Inside a mains power supply, solder joints at up to 390 V stand close to an earthed steel case. An insulating barrier is needed between them. Datum: case centreline (right positive), front face, underside.

- Steel floor: top at z 1, flat from 32.8 behind the face, and as far right as x 32.8. Past both lines it steps up to z 2. Tapped collars 4 in diameter rise from the raised steel to z 3.1 at (x, y) = (−29, 23) and (41, 181), and their screws end at z 4.
- Solder tails hang down to z 4.8, and the heads of the heat sinks' screws to z 3.6.
- On the left, capacitors reach x −42.7, and the steel wall's nearest face is at x −45.5. Three screws 3 in diameter come through the wall at y 60, 140 and 220, z 5.4, and end at x −43.5. The cover's underside is at z 40, but as far back as y 45.5 the front hood laps under it, down to z 39.
- Live joints needing cover lie between 21 and 235 behind the face; the capacitors begin at 37. Ahead of y 33 the joints lie between x −37.2 and 2.5. On the right they reach x 42.2, between y 85 and 177.
- Five standoffs, 4.2 in diameter, pass through the floor barrier at (x, y) = (27.5, 72), (27.5, 141), (−17.8, 97), (−38.3, 163) and (−8, 207).
- It must stay put when the board is lowered in. Flame-retardant; 100,000 a year.

At the left only 2.8 mm separates capacitors and steel, and the screw ends take 2 mm of that, so the barrier has to be thin. I use polycarbonate V0 film, 0.25 mm thick, with adhesive to hold it on the floor.

One piece covers both directions. It lies on the floor as far as x 32, short of the step in the steel, and turns up at the left to z 38, 2 mm below the cover and 1 mm below the hood's lap. Its upright part stands at x −43.2, so 0.25 mm remains to the capacitors and 0.3 mm to the screw ends. Lengthwise it runs from 33 to 236, past the parts to be covered at the rear; at the front a tab goes on.

Cut off square at those edges, the film would leave live joints bare on two sides: up to 12 mm ahead of its front edge and up to 10 mm beyond its right one, with only 2.8 mm of air above the raised steel. So it has two tabs, folded hot to climb the 1 mm steps and stuck down like the rest: one forward to y 17, from x −41 to 6, with a 4.6 mm hole for the collar at (−29, 23), and one to the right as far as x 45, from y 80 to 182, which leaves nearly 4 mm of air from the joints round its edge to the steel. The collar at (41, 181) stands at the rear edge of that second tab, which has a 4.6 mm notch for it. The film can't cover the collar, and only 2.8 mm of air parts it from the nearest live joint. That risk stays open until the collar moves. I ask the designers of the floor and of the side panel, which its screw joins, to move it back to y 187 in both; that would leave 8 mm to the joint and 3 mm to the tab, and the notch must then be left out, so that the film covers the steel there.

The solder tails end 3.5 mm above the film on the floor and 2.5 mm above the tabs; the screw heads, all over the floor, end 2.35 mm above the film. Five holes of 4.6 mm pass the standoffs with 0.2 mm all round, and the sixth hole and the notch pass their collars with 0.3 mm.

A steel-rule die cuts the flat shape, and the film is folded hot over a form to a 0.5 mm inside radius. The tabs' folds are only 30° and are drawn sharp. There are no small features, which suits that die.

The part in CadQuery (millimetres):

```python
"""Liner. Insulating film under the board and up the left wall"""

import cadquery as cq

T = 1
STANDOFFS = [(27.5, 72), (27.5, 141), (-17.8, 97), (-38.3, 163), (-8, 207), (20, 278)]
LINER_T = 0.25
LINER_X = (-43.2, 32)
LINER_Y = (33, 236)
LINER_H = 38
FRONT_TAB_X, FRONT_TAB_Y = (-41, 6), 17
RIGHT_TAB_X, RIGHT_TAB_Y = 45, (80, 182)
COLLARS = [(-29, 23), (41, 181)]  # the second notches the right tab's rear edge; leave it out once that collar is at y 187

x, z = LINER_X[0], T
r = 0.5  # inside of the bend
bend = r + LINER_T

liner = (
    cq.Workplane("XZ", origin=(0, LINER_Y[1], 0))
    .moveTo(x, LINER_H)
    .lineTo(x, z + bend)
    .tangentArcPoint((x + bend, z), relative=False)
    .lineTo(LINER_X[1], z)
    .lineTo(LINER_X[1], z + LINER_T)
    .lineTo(x + bend, z + LINER_T)
    .tangentArcPoint((x + LINER_T, z + bend), relative=False)
    .lineTo(x + LINER_T, LINER_H)
    .close()
    .extrude(LINER_Y[1] - LINER_Y[0])
)

def tab_section(reach):
    """From 1 mm inside the sheet's edge, up the steel's step at 30 degrees and along the raised steel."""
    climb, mitre = T * 3 ** 0.5, LINER_T * (2 - 3 ** 0.5)
    return [(-1, 0), (0, 0), (climb, T), (reach, T),
            (reach, T + LINER_T), (climb - mitre, T + LINER_T), (-mitre, LINER_T), (-1, LINER_T)]


front_tab = (
    cq.Workplane("YZ", origin=(FRONT_TAB_X[0], LINER_Y[0], z))
    .polyline([(-u, v) for u, v in tab_section(LINER_Y[0] - FRONT_TAB_Y)])
    .close()
    .extrude(FRONT_TAB_X[1] - FRONT_TAB_X[0])
)
right_tab = (
    cq.Workplane("XZ", origin=(LINER_X[1], RIGHT_TAB_Y[1], z))
    .polyline(tab_section(RIGHT_TAB_X - LINER_X[1]))
    .close()
    .extrude(RIGHT_TAB_Y[1] - RIGHT_TAB_Y[0])
)

holes = cq.Workplane("XY").pushPoints(STANDOFFS[:-1] + COLLARS).circle(4.6 / 2).extrude(3 * T)

result = liner.union(front_tab).union(right_tab).cut(holes)
```
